The aluminium gear cover of a robot's wrist has a round recess over one of its shafts, 92 mm in diameter and 5 mm deep, with a closed, dry floor. This part fills the recess, so that dirt and wash water don't collect there. It should finish flush with the cover. It carries no load beyond staying in place while the wrist swings and warms up to about 70 °C, and it must come out from the front without prying at the cover's painted edge. The number needed is 1,500 a year.

Nothing holds on to the cap but the recess itself, so it is a press fit: a disc 92.08 mm across in a 92 mm bore. I turn it from 6061 aluminium. It then grows with the aluminium cover as the wrist warms, and the fit keeps its grip.

It is 5 mm thick, which brings it flush. A 0.5 mm chamfer at the back leads it in, and a 1.5 mm chamfer at the front breaks the visible edge.

Two M6 threads, 42 mm apart, run right through the cap, so that it comes out from the front and no lever touches the cover. Blind holes for a pin spanner would only let the cap turn in its recess, and nothing would draw it outward. Two flat-ended screws, turned in by turns, press on the recess's floor, which is nearly 8 mm thick, and jack the cap out. At 0.08 mm the fit presses with about 30 N/mm² on the 3 mm of rim between the chamfers, 26 kN in all. The rim is greased before the cap is pressed in, as dry aluminium seizes on aluminium, with friction of 1 or more. With friction of the greased rim taken as 0.3, the cap lets go at about 8 kN, or 4 kN a screw. An M6 screw of class 8.8 and 5 mm of thread in 6061-T6 each bear over 11 kN. In service, M6 set screws 4 mm long, put in with thread sealant, keep water out of the threads. The cap is painted.

CAD program (CadQuery, mm):

```python
"""Middle cap."""

import cadquery as cq

PRESS = 0.04  # onto the cap's radius, so 0.08 on its diameter
CAP_D = (136, 92, 76)
CAP_T = 5
CAP_HOLES = (21, 2, 6)  # threads for the screws that jack the cap out; set screws close them in service

d = CAP_D[1]
r, count, m = CAP_HOLES

disc = (
    cq.Workplane("XY")
    .circle(d / 2 + PRESS)
    .extrude(CAP_T)
    .faces("<Z").edges().chamfer(0.5)
    .faces(">Z").edges().chamfer(1.5)
)

result = (
    disc.faces(">Z").workplane(origin=(0, 0, CAP_T))
    .polarArray(r, 90, 360, count)
    .hole(m)  # right through
)
```
